A robot's wrist hangs on a 25 mm shaft that passes through a double-row bearing and must be supported on its far side by the piece to be designed. Measured inwards from the outer face of the wrist casting, that casting has a 32 mm bore from 7 to 52 mm (34 mm before that) and three M5 threads on a 48 mm circle; the shaft, with an M8 thread in its end, reaches out to 28 mm, and the bearing's inner ring, with its preload already set, starts at 73.5 mm and must be clamped against the shaft's shoulder beyond it. About 6 kN comes sideways on this support when the arm drives onto its stop, and 300 are needed a year.

The gap between casting and bearing suggests a flanged sleeve. Its 32 mm land fits the casting's bore, and its end face stands 73.5 mm in, against the bearing's inner ring. A 25 mm socket takes the shaft.

The socket's floor lies at 27 mm, 1 mm short of the shaft's end. An M8 screw through the sleeve therefore clamps the inner ring between sleeve and shaft shoulder before anything bottoms, and no shims are needed.

The sleeve overhangs the casting by 21.5 mm. Even without help from the shaft inside, 6,000 × 21.5 / 2,020 mm³ gives 64 MPa. With a wall of only 3.5 mm, I choose 42CrMo4.

The flange, 60 mm wide and 6 mm thick, locates the sleeve on the casting with three M5 screws; the M8 head is countersunk in it. Land and bore are turned in one chucking, for concentricity.

The part in FreeCAD (millimetres):

```python
"""Wrist sleeve."""

import math
import FreeCAD as App
import Part
from FreeCAD import Vector

LEAD_IN = 0.5
CLEAR = {3: 3.4, 4: 4.5, 5: 5.5, 6: 6.6, 8: 9, 10: 11, 12: 13.5, 16: 18}
SLIP = 0.03
PIVOT_BEARING = (25, 52, 37)
PIVOT_LAND = 32
PIN = dict(flange=34, screw=8)
PIVOT = dict(head_t=6, right=-92, end=-64, flange=60, pcd=48, count=3, screw=5)

# The pin's own flange is not part of the sleeve
del PIN["flange"]


def polar(r, angle):
    return r * math.cos(math.radians(angle)), r * math.sin(math.radians(angle))


def circle_of(pcd, count, start=0):
    return [polar(pcd / 2, start + 360 * k / count) for k in range(count)]


SLEEVE_SCREWS = circle_of(PIVOT["pcd"], PIVOT["count"])


def turned(profile):
    """Revolves corners (diameter, height) about Z."""
    points = [Vector(d / 2, 0, z) for d, z in profile]
    face = Part.Face(Part.makePolygon(points + points[:1]))
    return face.revolve(Vector(0, 0, 0), Vector(0, 0, 1), 360)


SLEEVE_L, SLEEVE_FLOOR = -PIVOT["right"] - PIVOT_BEARING[2] / 2, PIVOT["end"] - PIVOT["right"] - 1
SINK_D = 17.9  # ISO 10642, M8

land = PIVOT_LAND - SLIP
seat = PIVOT_BEARING[0] + SLIP
bore = CLEAR[PIN["screw"]]
head_t, flange = PIVOT["head_t"], PIVOT["flange"]

sleeve = turned([
    (bore, (SINK_D - bore) / 2 - head_t),
    (SINK_D, -head_t),
    (flange - 2, -head_t),
    (flange, 1 - head_t),
    (flange, 0),
    (land, 0),
    (land, SLEEVE_L - 0.5),
    (land - 1, SLEEVE_L),
    (seat + 2 * LEAD_IN, SLEEVE_L),
    (seat, SLEEVE_L - LEAD_IN),
    (seat, SLEEVE_FLOOR),
    (bore, SLEEVE_FLOOR),
])

for x, y in SLEEVE_SCREWS:
    sleeve = sleeve.cut(Part.makeCylinder(CLEAR[PIVOT["screw"]] / 2, head_t, Vector(x, y, -head_t)))

result = sleeve
Part.show(result)
```
